Below an air jet that blows old solder off a soldering tip, a removable tray collects the hot droplets and is emptied by hand. The surrounding box is 45 mm wide inside; taking its base plate as height zero and its front face as y = 0, the tray slides in from the rear on two rails whose tops are at 5.5 mm, an air fitting reaches in to y = 12, its 4 mm tube runs back over the tray and out at the top of the opening, 13 mm to one side of the middle (its underside is at 17 mm by the fitting and 28 mm in the opening), and the rear wall's outer face is at y = 100 with an opening up to 33 mm high. Two magnets on the plate, tops at 5.0 mm, y = 35 and 80, are to hold it shut. Yearly quantity 300.

The magnets ask for steel, and the droplets rule out plastic. I cut the tray from 1 mm DC01, fold it, weld its corners and paint it; a mould or a press tool would not pay for 300.

It is 44.4 mm wide, leaving 0.3 mm at each side, and starts at y = 14, clear of the air fitting. The floor runs 0.5 mm above the magnets, close enough to be held without dragging on them.

The sides are 14 mm high and the front wall 10 mm. The rear wall is 22 mm high and fills most of the opening. From it a 16 mm wide tab rises past the opening's upper edge, so it stops on the box's rear face, and then folds outward 9 mm as a grip.

The corners are welded shut. Walls 2 mm shorter at each end would be easier to fold, but leave a gap of about 3 mm at each corner, through which fine solder can escape. A tray for hot droplets can't have that, so the walls run on until their edges meet. The weld fills each corner down to the floor and is ground flush, which keeps the 0.3 mm at each side.

The model, in FreeCAD:

```python
"""Waste drawer. A tab on its rear wall stops on the back of the box and ends in a grip; two magnets on the plate hold it shut.

z = 0 is the underside of its floor, which lies on the rails 5.5 above the base plate; y = 0 is the front face of the box.
"""

import math

import FreeCAD as App
import Part
from FreeCAD import Vector

CLEANER_HALF = 24
CLEANER_D = 100
SHEET_T = 1.5
DRAWER_Y = (14, CLEANER_D + 1)


def block(x, y, z):
    """A box between two values on each axis; one number means as far to both sides."""
    (x0, x1), (y0, y1), (z0, z1) = [s if isinstance(s, tuple) else (-s, s) for s in (x, y, z)]
    return Part.makeBox(x1 - x0, y1 - y0, z1 - z0, Vector(x0, y0, z0))


def round_bottom(box, radius):
    """The box with the four edges of its underside rounded."""
    bottom = box.BoundBox.ZMin
    return box.makeFillet(radius, [e for e in box.Edges if abs(e.CenterOfMass.z - bottom) < 0.01])


def grip_tab(width, z, top, length, t, r):
    """The tab on the rear wall from height z, with a square bend to the rear and its leg below top."""
    x, y = -width / 2, CLEANER_D
    yc, zc = y + r + t, top - r - t  # centre of the bend
    c = math.sqrt(0.5)
    p = [
        Vector(x, y, z),
        Vector(x, y, zc),
        Vector(x, yc, top),
        Vector(x, y + length, top),
        Vector(x, y + length, top - t),
        Vector(x, yc, top - t),
        Vector(x, y + t, zc),
        Vector(x, y + t, z),
    ]
    outside = Vector(x, yc - (r + t) * c, zc + (r + t) * c)
    inside = Vector(x, yc - r * c, zc + r * c)
    wire = Part.Wire([
        Part.makeLine(p[0], p[1]),
        Part.Arc(p[1], outside, p[2]).toShape(),
        Part.makeLine(p[2], p[3]),
        Part.makeLine(p[3], p[4]),
        Part.makeLine(p[4], p[5]),
        Part.Arc(p[5], inside, p[6]).toShape(),
        Part.makeLine(p[6], p[7]),
        Part.makeLine(p[7], p[0]),
    ])
    return Part.Face(wire).extrude(Vector(width, 0, 0))


half = CLEANER_HALF - SHEET_T - 0.3
# Folded from 1 mm sheet; the corners are welded shut down to the floor and ground flush
drawer = round_bottom(block(half, DRAWER_Y, (0, 14)), 2)  # outside of the bends
cavity = round_bottom(block(half - 1, (DRAWER_Y[0] + 1, DRAWER_Y[1] - 1), (1, 14)), 1)  # inside of the bends
drawer = drawer.cut(cavity)
drawer = drawer.cut(block(half, (DRAWER_Y[0], DRAWER_Y[0] + 1), (10, 14)))  # the front wall is lower than the sides
rear = block(half - 1, (CLEANER_D, DRAWER_Y[1]), (14, 22))  # and the rear wall higher
drawer = drawer.multiFuse([rear, grip_tab(16, 22, 34, 9, 1, 1)]).removeSplitter()

result = drawer
Part.show(result)
```
